Round the foot of a shop robot runs a soft band that touches people and shelves first and passes the touch to a switch strip; this part is the front or the rear half of it, so 2,000 are needed a year. It sits on the near-upright wall of a rounded-square plastic pan, 28 mm high, whose skin lies 182 mm from the centre in front and 181 mm at the sides, and it may stand out from that wall by 25 mm at most. The strip runs round the wall, 10 mm high with its middle 17 mm above the wall's lower edge, and stands 13 mm out; it must stay unpressed until something touches the band, then close after 2 mm and be free to yield 7.5 mm more.

The band must not hold the strip pressed, yet pass on a light touch, so it is a hollow channel with a soft 2 mm wall. EPDM suits daily scuffs and cleaning.

The outer face lies 198 mm from the centre in front, about 16 mm out from the pan. Inside, that leaves some 0.6 mm before the strip in front and at the sides: little lost travel, and no standing pressure. At the rounded corners the band lies further off the pan, and the gap grows to 2.4 mm; there the strip closes once the band has moved 4.4 mm, against 2.6 mm elsewhere. The face is upright from 11 to 23 mm above the lower edge, which covers the strip's full height.

Above and below, the wall turns in and ends in two lips that are bonded to the pan, with 0.1 mm left for the adhesive.

I compression-mould it lying flat, round a mandrel that forms the hollow. The band is divided at its widest place, so the mandrel draws straight out of the open side. Each half stops 0.2 mm short of the middle, so the two meet with a 0.4 mm gap.

The part in CadQuery (millimetres):

```python
"""Bumper. The front half of the band: soft and hollow, with two lips that are bonded to the pan.

The origin is on the floor under the pan's centre, 30 below the lower edge of the pan's wall; z points up, and the front lies toward -x.
"""

import math
import cadquery as cq

GLUE_GAP = 0.1
PAN_Z = 30
BAND_Z = 58
BUMPER_ROWS = [(PAN_Z, -185, 185, 184, 3.1), (33, -192, 192, 191, 3.1), (41, -198, 198, 197, 3.1), (53, -198, 198, 197, 3.1), (BAND_Z, -195, 195, 194, 3.1)]
PAN_ROWS = [(PAN_Z, -182, 182, 181, 3.1), (BAND_Z, -182.5, 182.5, 181.5, 3.1)]  # behind the bumper
BUMPER_T = 2
BUMPER_GAP = 0.4


def eased(rows, count):
    """Rows at even steps, on curves that pass through the given ones and never overshoot them."""
    steps = [math.hypot(b[0] - a[0], max(abs(v - u) for u, v in zip(a[1:4], b[1:4]))) for a, b in zip(rows, rows[1:])]
    rates = [[(v - u) / h for u, v in zip(a, b)] for a, b, h in zip(rows, rows[1:], steps)]
    slopes = [rates[0], *([2 * p * q / (p + q) if p * q > 0 else 0 for p, q in zip(a, b)] for a, b in zip(rates, rates[1:])), rates[-1]]
    out = []
    for i in range(count):
        s, k = i * sum(steps) / (count - 1), 0
        while k < len(steps) - 1 and s > steps[k]:
            s, k = s - steps[k], k + 1
        t, h = s / steps[k], steps[k]
        out.append([(1 + 2 * t) * (1 - t) ** 2 * a + t * (1 - t) ** 2 * h * p + t * t * (3 - 2 * t) * b + t * t * (t - 1) * h * q for a, b, p, q in zip(rows[k], rows[k + 1], slopes[k], slopes[k + 1])])
    return out


def between(curve, x):
    """The height of a chain of points at x."""
    k = min(max(sum(p[0] <= x for p in curve), 1), len(curve) - 1)
    (x0, y0), (x1, y1) = curve[k - 1][:2], curve[k][:2]
    return y0 + (y1 - y0) * (x - x0) / (x1 - x0)


def sunk(rows, depth, shut, count):
    """Rows of the surface that lies at a depth under the skin. shut names the closed ends; an open end runs 1 further."""
    fine, curves = eased(rows, 8 * count - 7), []
    for column, inward in ((1, 1), (2, -1), (3, -1)):
        leans = [math.atan2(b[column] - a[column], b[0] - a[0]) for a, b in zip([fine[0], *fine], [*fine[1:], fine[-1]])]
        curves.append([(r[0] - inward * depth * math.sin(a), r[column] + inward * depth * math.cos(a)) for r, a in zip(fine, leans)])
    first = rows[0][0] + (depth if "start" in shut else -bool(depth))
    last = rows[-1][0] - (depth if "end" in shut else -bool(depth))
    levels = [p[0] for p in curves[2][::8]]
    levels = [first + (z - levels[0]) * (last - first) / (levels[-1] - levels[0]) for z in levels]
    return [(z, *(between(c, z) for c in curves), r[4]) for z, r in zip(levels, fine[::8])]


def girth(x0, x1, half, n):
    """24 points round a section that is widest at mid, from its back by its +y side."""
    mid, points = (x0 + x1) / 2, []
    for k in range(24):
        c, s = math.cos(k * math.pi / 12), math.sin(k * math.pi / 12)
        r = (abs(c) ** n + abs(s) ** n) ** (-1 / n)
        points.append((mid + c * r * (x1 - mid if c > 0 else mid - x0), half * s * r))
    return points


def loop(points):
    edge = cq.Edge.makeSpline([cq.Vector(*p) for p in points], periodic=True, parameters=list(range(len(points) + 1)))
    return cq.Wire.assembleEdges([edge])


def ring(row):
    z, x0, x1, half, n = row
    return loop([(x, y, z) for x, y in girth(x0, x1, half, n)])


def body(rows, depth, shut, count):
    """The smooth solid through the rows, at a depth under its skin."""
    return cq.Solid.makeLoft([ring(row) for row in sunk(rows, depth, shut, count)])


def pan_body(depth):
    return body(PAN_ROWS, depth, "start", count=2)


def bumper_body(depth):
    return body(BUMPER_ROWS, depth, "start end", count=14)


back_half = cq.Workplane("YZ", origin=(-BUMPER_GAP / 2, 0, 0)).rect(500, 500).extrude(300)

bumper = cq.Workplane(obj=bumper_body(0).cut(bumper_body(BUMPER_T), pan_body(-GLUE_GAP))).cut(back_half)

result = bumper
```
